The bed of a desk paper trimmer holds 304.8 mm sheets square to the cut and carries every other piece. From mid-length, mid-depth and table (x, y, z), the cut runs along y 44.5. A 39 mm wide rail rests at z 10, and its 0.5 mm blade reaches z 8.6. The rail turns on a 2 x 45 mm steel pin at x -175, z 8.5. Opened 155 degrees, its heel, 5.5 mm behind the pin, pushes up with 190 N and must be stopped. At x 175.5 the rail has a 7.6 mm hook, whose 45 degree upper face ends at y 30, z 5.6. A measuring arm, 15.5 mm wide with a 6.7 mm bore, turns on (-144, -60.5) from the front edge to 90 degrees forward; 15 N may hit it 297 mm out. Six feet have 5 mm stems. Indoor use; 50,000 a year.

This piece needs springs, stops and fences, so I mould it in ABS as one open shell with 2 mm walls and 1.2 mm ribs. The fences are two lands 2.5 mm high, 308 mm apart. Notches 39.3 mm wide in them locate the rail sideways. The blade runs in a channel 1.8 mm wide and 2.4 mm deep, 1 mm clear of its floor.

The hook is caught by a 4 mm nose on a 2.3 mm thick spring tongue, so 1.8 mm of length error either way does no harm. A 32 mm wide shelf with a sloping underside stops the rail's heel.

The arm turns on a 6.5 mm boss under the bed. Two stops about 29 mm apart take its bump: 15 N x 288 / 29 = 150 N on the farther one, which a curved rib braces. Nose and shelf stand over openings, so only the pin's hole needs a side core.

CAD program (FreeCAD, mm):

```python
"""Base."""

import math

import FreeCAD as App
import Part
from FreeCAD import Vector

INCH = 25.4
WALL, RIB, DRAFT, ROOT_R = 2, 1.2, 1, 0.6
PLAY = 0.2  # running fits between mouldings
GRID_VEE, BED_VEE = (0.8, 0.11), (0.6, 0.08)  # width and depth of engraved lines
WIDTH_INCH, WIDTH_MM = {1: 1.5, 2: 2.2, 4: 3, 8: 4}, {1: 1.5, 5: 2.5, 10: 3.5}  # every so many ticks: their length
LENGTH, WIDTH, CORNER_R, EDGE_R = 360, 141, 7.5, 1
BOTTOM, LEDGE, BED, LAND = 1.5, 3.4, 10, 12.5  # heights above the table
UNDER = BED - WALL
FENCE_X = 154  # the bed takes a 12 inch sheet (304.8) and A4 (297)
CUT_Y, FLOOR_END = 44.5, 176
CHANNEL_W, CHANNEL_DEEP = 1.8, 2.4
GRID, GRID_COLUMNS, GRID_ROWS = INCH / 4, range(4, 45), range(1, 16)
NOTCH_AT, NOTCH_R = (132, -57.5), 9.5
LEDGE_LEAD = 0.6
RIBS_X, RIBS_Y = (-110, -55, 55, 110), (-22, 12)
FOOT_H = BOTTOM
STEM_D = 5
STEM_GRIP = 0.4
SOCKET_T = 1.4
FEET = [(-172.5, -63), (172.5, -63), (-161, 56), (171, 52), (0, 58), (0, -42)]  # beyond both ends of the stroke
RAIL_W = 39
CLAMP_H = 0.3
RAIL_Z = BED + CLAMP_H
GUIDE_W = RAIL_W + 0.3  # the lands locate the rail sideways
HINGE_X, HINGE_Z, HINGE_ROOM, OPEN = -175, 8.5, 6, 155
SHELF_X, SHELF_Z, SHELF_W = HINGE_X + 3, 6.5, 32  # the open stop, between the ears
PIN_D, PIN_L, PIN_Y, PIN_GRIP = 2, 45, 67, 0.02
ENTRY_D, ENTRY_Y = 2.4, 66.5  # the pin's knurl passes the skirt's corner freely
LUG_X0 = 171.5
LUG_X1 = 179.5
LUG_T = 3.5
CATCH_Z, CATCH_L, CATCH_H, CATCH_OUT, CATCH_LAND, CATCH_GAP = 5.3, 4, 4.5, 1.5, 0.4, 0.3
CATCH_X = (LUG_X0 + LUG_X1) / 2
TONGUE_ROOT = 155
TONGUE_T = 2.3
TONGUE_GAP = 1.8
TONGUE_Y = CUT_Y - RAIL_W / 2 + LUG_T + CATCH_OUT + CATCH_GAP
BUTTON = [(181, 25), (189, 25), (191, 34), (181, 34)]
SWING, SWING_R = 90, 10
PIVOT = PIVOT_X, PIVOT_Y = SWING_R - FENCE_X, SWING_R - WIDTH / 2  # open, the arm's edge lies in line with the fence
ARM_W = 15.5
ARM_X0 = SWING_R + 0.3
ARM_Z = LEDGE + PLAY / 2
INNER = ARM_W - SWING_R
HUB_R = 7.5
HUB_FILLET = 1
GUSSET_X = 24
TAIL_Y = 9.5
STOP_T, NECK_STOP_Y, TAIL_STOP_Y, BRACE_R, BRACE_ARC = 1.6, (-8.8, -6.2), (13, 21), 22, (21, 41)
FINGER_R = 27
FINGER_T = 3
NOSE_ANGLE = 113
NOSE_R = 1.5
RAMP = [(0, 0), (1.6, -1.6), (2.4, -1.6), (2.4, 4.4), (1.6, 4.4)]  # the nose climbs 20 degrees and drops behind 45
RAMP_PRESS, PAST = 1.2, 2.5  # the ramp's crest lies so many degrees short of the open nose, which presses the arm home
PEG_X = 290
PEG_D = 5
LIP_L = 5
LIP_T = 2.4
JAW_ROOT, JAW_TIP, JAW_Y, JAW_SLIT, JAW_OUT = 129.5, 149.5, PIVOT_Y + INNER - WALL + 0.1, 1.2, 1.2  # leaf in the ledge
BOSS_D = 6.5
PILOT_D = 2
PILOT_DEEP = 5.7


def slope(amount, angle):
    """How far a drafted side leans over the height amount."""
    return abs(amount) * math.tan(math.radians(angle))


def block(x0, x1, y0, y1, z, amount, angle):
    """A block between two pairs of sides, from the height z: it narrows away from it, with a negative angle it widens."""
    wide, deep, lean = (x1 - x0) / 2, (y1 - y0) / 2, slope(amount, angle)
    wedge = Part.makeWedge(
        -wide, 0, -deep, lean - deep, lean - wide,
        wide, abs(amount), deep, deep - lean, wide - lean,
    )
    wedge.Placement = App.Placement(
        Vector((x0 + x1) / 2, (y0 + y1) / 2, z), App.Rotation(Vector(1, 0, 0), math.copysign(90, amount))
    )
    return wedge


def rounded_outline(x0, x1, y0, y1, radius, z):
    """Rectangle with round corners."""
    centres = [
        (x1 - radius, y1 - radius), (x0 + radius, y1 - radius),
        (x0 + radius, y0 + radius), (x1 - radius, y0 + radius),
    ]
    arcs = [
        Part.makeCircle(radius, Vector(x, y, z), Vector(0, 0, 1), 90 * n, 90 * n + 90)
        for n, (x, y) in enumerate(centres)
    ]
    edges = []
    for arc, following in zip(arcs, arcs[1:] + arcs[:1]):
        edges += [arc, Part.makeLine(arc.Vertexes[-1].Point, following.Vertexes[0].Point)]
    return Part.Wire(edges)


def rounded(x0, x1, y0, y1, radius, z, amount, angle):
    """The same with round corners."""
    lean = slope(amount, angle)
    start = rounded_outline(x0, x1, y0, y1, radius, z)
    end = rounded_outline(x0 + lean, x1 - lean, y0 + lean, y1 - lean, radius - lean, z + amount)
    return Part.makeLoft([start, end], True, True)


def cone(x, y, radius, z, amount, angle):
    """The same on a circle."""
    end = radius - slope(amount, angle)
    (low, low_r), (high, high_r) = sorted([(z, radius), (z + amount, end)])
    return Part.makeCone(low_r, high_r, high - low, Vector(x, y, low))


def polygon(points):
    """Closed outline through the points."""
    return Part.makePolygon([*points, points[0]])


def prism(points, path):
    """A flat section pushed along the path."""
    return Part.Face(polygon(points)).extrude(path)


def tapered(outline, amount, angle):
    """A drafted block on a level outline."""
    end = outline.makeOffset2D(-slope(amount, angle)).translated(Vector(0, 0, amount))
    return Part.makeLoft([outline, end], True, True)


def vee(wide, deep):
    """Section of an engraved line."""
    return [(0, -deep), (wide, deep), (-wide, deep)]


def scale_ticks(zero, across, pitch, numbers, lengths):
    """Ticks counted from the point zero to the front; lengths = {every so many ticks: their length}."""
    ticks = []
    for n in numbers:
        length = lengths[max(k for k in lengths if n % k == 0)]
        section = [zero + Vector(0, y - n * pitch, z) for y, z in vee(*BED_VEE)]
        ticks.append(prism(section, Vector(across * length, 0, 0)))
    return ticks


def catch(out):
    """Section of a catch: a face at 45 degrees that lets go when it is pulled, and a lead-in."""
    return [(-0.5, 0), (0, 0), (out, out), (out, out + CATCH_LAND), (0, CATCH_H), (-0.5, CATCH_H)]


def brace_outline(z, wide):
    """Arc with round ends about the pivot."""
    start, end = BRACE_ARC[0], sum(BRACE_ARC)
    middle = (start + end) / 2
    inner, outer = BRACE_R - wide / 2, BRACE_R + wide / 2

    def at(radius, angle, along=0):
        c, s = math.cos(math.radians(angle)), math.sin(math.radians(angle))
        return Vector(PIVOT_X + radius * c - along * s, PIVOT_Y + radius * s + along * c, z)

    arcs = [
        Part.Arc(at(outer, start), at(outer, middle), at(outer, end)),
        Part.Arc(at(outer, end), at(BRACE_R, end, wide / 2), at(inner, end)),
        Part.Arc(at(inner, end), at(inner, middle), at(inner, start)),
        Part.Arc(at(inner, start), at(BRACE_R, start, -wide / 2), at(outer, start)),
    ]
    return Part.Wire([arc.toShape() for arc in arcs])


def base_form(inset=0):
    """The base as a solid; with an inset, the room inside walls of that thickness."""
    guide, trough = GUIDE_W / 2 + inset, min(inset, RIB)
    front, back = CUT_Y - guide, CUT_Y + guide
    half_l, half_w = LENGTH / 2 - inset, WIDTH / 2 - inset
    form = rounded(-half_l, half_l, -half_w, half_w, CORNER_R - inset, BOTTOM, LAND - BOTTOM - inset, DRAFT)
    if not inset:
        top = max(form.Faces, key=lambda face: face.CenterOfMass.z)
        form = form.makeFillet(EDGE_R, top.Edges)

    # bed between the fences, and the rail's notches in the lands
    form = form.cut(block(-FENCE_X - inset, FENCE_X + inset, -WIDTH, WIDTH, BED - inset, LAND, -DRAFT))
    form = form.cut(block(-LENGTH, LENGTH, front, back, BED - inset, LAND, -DRAFT))

    # blade channel, with thin walls against sink
    channel = CHANNEL_W / 2 + trough
    form = form.cut(
        block(-LENGTH, LENGTH, CUT_Y - channel, CUT_Y + channel, BED - CHANNEL_DEEP - trough, LAND, -DRAFT)
    )

    # arm recess and finger notch
    floor = LEDGE - inset
    hub = rounded(
        PIVOT_X - 3 * SWING_R, PIVOT_X + SWING_R - inset,
        PIVOT_Y - SWING_R + inset, PIVOT_Y + 3 * SWING_R,
        SWING_R - inset, floor, LAND, DRAFT,
    )
    recess = block(
        PIVOT_X + inset, FENCE_X + inset, -WIDTH, PIVOT_Y + INNER + inset, floor, LAND, -DRAFT
    ).cut(hub)
    form = form.cut(recess).cut(cone(*NOTCH_AT, NOTCH_R + inset, floor, LAND, -DRAFT))

    # room for the rail's ears and lugs; frees the latch tongue and the jaw
    rise = BOTTOM, LAND, -DRAFT / 2
    tongue_back = TONGUE_Y + TONGUE_T
    lug_front = CUT_Y + RAIL_W / 2 - LUG_T - ROOT_R - inset
    slits = [
        block(-LENGTH, HINGE_X + HINGE_ROOM + inset, front, back, *rise),
        block(LUG_X0 - WALL - inset, LENGTH, lug_front, back, *rise),
    ]
    if inset:
        slits += [
            block(FLOOR_END - inset, LENGTH, front, back, *rise),
            block(TONGUE_ROOT - inset, LENGTH, front, tongue_back + TONGUE_GAP + inset, *rise),
        ]
    else:
        root_r = ROOT_R - PLAY
        jaw_front, slit_end = JAW_Y - CATCH_H, JAW_TIP + 2 * ROOT_R
        slits += [
            block(FLOOR_END, LENGTH, tongue_back + TONGUE_GAP / 2, back, *rise),
            rounded(TONGUE_ROOT, LENGTH, front, TONGUE_Y, root_r, *rise),
            rounded(TONGUE_ROOT, LENGTH, tongue_back, tongue_back + TONGUE_GAP, root_r, *rise),
            block(PIVOT_X + PEG_X - PEG_D + 1, FENCE_X - RIB, -WIDTH, jaw_front - JAW_SLIT / 2, *rise),
            block(JAW_TIP, FENCE_X - RIB, -WIDTH, JAW_Y + JAW_SLIT, *rise),
            rounded(JAW_ROOT, slit_end, jaw_front - JAW_SLIT, jaw_front, root_r, *rise),
            rounded(JAW_ROOT, slit_end, JAW_Y, JAW_Y + JAW_SLIT, root_r, *rise),
        ]
    for slit in slits:
        form = form.cut(slit)

    if not inset:  # leads the arm on to the ledge
        diamond = [(LEDGE_LEAD, 0), (0, LEDGE_LEAD), (-LEDGE_LEAD, 0), (0, -LEDGE_LEAD)]
        lead = prism([Vector(PIVOT_X, y - WIDTH / 2, LEDGE + z) for y, z in diamond], Vector(PEG_X, 0, 0))
        form = form.cut(lead)
    return form.removeSplitter()


# ribbed underside
hollow = base_form(WALL)
rib_drop = LAND - WALL, LEDGE + WALL - LAND, DRAFT / 2
for x in RIBS_X:
    hollow = hollow.cut(block(x - RIB / 2, x + RIB / 2, -WIDTH / 2, WIDTH / 2, *rib_drop))
for y in RIBS_Y:
    hollow = hollow.cut(block(-LENGTH / 2, LENGTH / 2, y - RIB / 2, y + RIB / 2, *rib_drop))


def is_roof(face):
    """The bays between the outer ribs, and the room under the lands."""
    if not isinstance(face.Surface, Part.Plane) or abs(face.Surface.Axis.z) < 0.9999:
        return False
    at = face.CenterOfMass
    bay = UNDER - PLAY < at.z < BED and RIBS_X[0] < at.x < RIBS_X[-1]
    return bay or at.z > LAND - WALL - PLAY


hollow = hollow.makeFillet(ROOT_R, [edge for face in hollow.Faces if is_roof(face) for edge in face.Edges])
base = base_form().cut(hollow)

for x, y in FEET:  # sockets for the feet's stems
    roof = (LAND if abs(x) > FENCE_X and y < 0 else BED) - WALL
    socket = cone(x, y, STEM_D / 2 + SOCKET_T, roof, FOOT_H - roof, DRAFT / 2)
    bore = cone(x, y, (STEM_D - STEM_GRIP) / 2, roof, FOOT_H - roof, -DRAFT / 2)
    base = base.fuse(socket.cut(bore))

# the arm's neck sweeps this, up to the skirt's end
base = base.cut(
    block(
        PIVOT_X - HUB_R, PIVOT_X + GUSSET_X, PIVOT_Y - ARM_X0, PIVOT_Y + TAIL_Y, UNDER, -UNDER, -DRAFT / 2
    )
)
base = base.cut(cone(PIVOT_X - HUB_R, PIVOT_Y - ARM_X0, HUB_FILLET + PLAY, UNDER, -UNDER, -DRAFT / 2))

# stops for the open arm's neck and tail, and the detent's ramp
stop_drop = UNDER, LEDGE - UNDER, DRAFT / 2
neck_stop = block(
    PIVOT_X - HUB_R - STOP_T, PIVOT_X - HUB_R, PIVOT_Y + NECK_STOP_Y[0], PIVOT_Y + NECK_STOP_Y[1], *stop_drop
)
tail_stop = block(
    PIVOT_X + TAIL_Y, PIVOT_X + TAIL_Y + STOP_T, PIVOT_Y + TAIL_STOP_Y[0], PIVOT_Y + TAIL_STOP_Y[1], *stop_drop
)
brace = Part.makeLoft(
    [
        brace_outline(LEDGE, STOP_T - 2 * slope(LEDGE - UNDER, DRAFT / 2)),
        brace_outline(UNDER, STOP_T),
    ],
    True,
    True,
)
ramp_x = FINGER_R + FINGER_T / 2 + NOSE_R - RAMP_PRESS
ramp = tapered(polygon([Vector(ramp_x + x, y, 0) for x, y in RAMP]), LEDGE - UNDER, DRAFT / 2)
ramp.Placement = App.Placement(
    Vector(*PIVOT, UNDER), App.Rotation(Vector(0, 0, 1), NOSE_ANGLE - SWING + PAST)
)
base = base.fuse(neck_stop).fuse(tail_stop).fuse(brace).fuse(ramp)

# pivot boss
base = base.fuse(Part.makeCylinder(BOSS_D / 2, UNDER - LEDGE, Vector(*PIVOT, LEDGE)))
base = base.cut(Part.makeCylinder(PILOT_D / 2, PILOT_DEEP, Vector(*PIVOT, LEDGE)))

# the land covers the stowed arm's lip
base = base.cut(
    block(
        FENCE_X - WALL, FENCE_X + LIP_L + RIB, -WIDTH, JAW_Y, ARM_Z + LIP_T + PLAY, -UNDER, -DRAFT / 2
    )
)

# clicks behind the arm's inner wall
click = [Vector(JAW_TIP, JAW_Y - along, LEDGE + out) for out, along in catch(JAW_OUT)]
base = base.fuse(prism(click, Vector(-CATCH_L, 0, 0)))

# for the hinge pin
hinge = Vector(HINGE_X, WIDTH / 2, HINGE_Z)
base = base.cut(
    Part.makeCylinder((PIN_D - PIN_GRIP) / 2, WIDTH / 2 - PIN_Y + PIN_L, hinge, Vector(0, -1, 0))
)
# its way in through the skirt
base = base.cut(Part.makeCylinder(ENTRY_D / 2, WIDTH / 2 - ENTRY_Y, hinge, Vector(0, -1, 0)))

# shelf on the cross wall: the open rail's heel bears on its sloping underside
shelf_end = HINGE_X + HINGE_ROOM + WALL / 2
shelf = Part.makeBox(
    shelf_end - SHELF_X, SHELF_W, SHELF_Z - BOTTOM, Vector(SHELF_X, CUT_Y - SHELF_W / 2, BOTTOM)
)
heel = Part.makeBox(
    2 * LAND, 2 * SHELF_W, LAND - (RAIL_Z - HINGE_Z), Vector(HINGE_X - LAND, CUT_Y - SHELF_W, RAIL_Z)
).rotated(Vector(HINGE_X, CUT_Y, HINGE_Z), Vector(0, -1, 0), OPEN)
base = base.fuse(shelf.cut(heel))

# latch nose
nose = [Vector(CATCH_X - CATCH_L / 2, TONGUE_Y - out, CATCH_Z + up) for out, up in catch(CATCH_OUT)]
base = base.fuse(prism(nose, Vector(CATCH_L, 0, 0)))

# release button on the tongue's end
button = tapered(polygon([Vector(x, y, BOTTOM) for x, y in BUTTON]), BED - BOTTOM, DRAFT / 2)
neck = block(
    LUG_X1 - ROOT_R, BUTTON[0][0] + WALL / 2, TONGUE_Y, TONGUE_Y + TONGUE_T, BOTTOM, BED - BOTTOM, DRAFT / 2
)
base = base.fuse(button.fuse(neck))
# hollow below
outline = polygon([Vector(x, y, 0) for x, y in BUTTON])
base = base.cut(
    Part.makeLoft(
        [
            outline.makeOffset2D(slope(UNDER, DRAFT) - WALL),
            outline.makeOffset2D(-WALL).translated(Vector(0, 0, UNDER)),
        ],
        True,
        True,
    )
)
base = base.removeSplitter()

xs, ys = [n * GRID - FENCE_X for n in GRID_COLUMNS], [CUT_Y - n * GRID for n in GRID_ROWS]  # from the fence and the cut
column = prism(
    [Vector(x, ys[0] + GRID / 4, BED + z) for x, z in vee(*GRID_VEE)],
    Vector(0, ys[-1] - ys[0] - GRID / 2, 0),
)
base = base.cut([column.translated(Vector(x, 0, 0)) for x in xs])
row = prism(
    [Vector(xs[0] - GRID / 4, y, BED + z) for y, z in vee(*GRID_VEE)],
    Vector(xs[-1] - xs[0] + GRID / 2, 0, 0),
)
base = base.cut([row.translated(Vector(0, y, 0)) for y in ys])

# Two rules along the fence, as faint as the grid, give the width from the cut, up to where the open arm's begin
base = base.cut(scale_ticks(Vector(ROOT_R - FENCE_X, CUT_Y, BED), 1, INCH / 8, range(1, 37), WIDTH_INCH))
base = base.cut(scale_ticks(Vector(PIVOT_X, CUT_Y, BED), -1, 1, range(2, 115), WIDTH_MM))

result = base
Part.show(result)
```
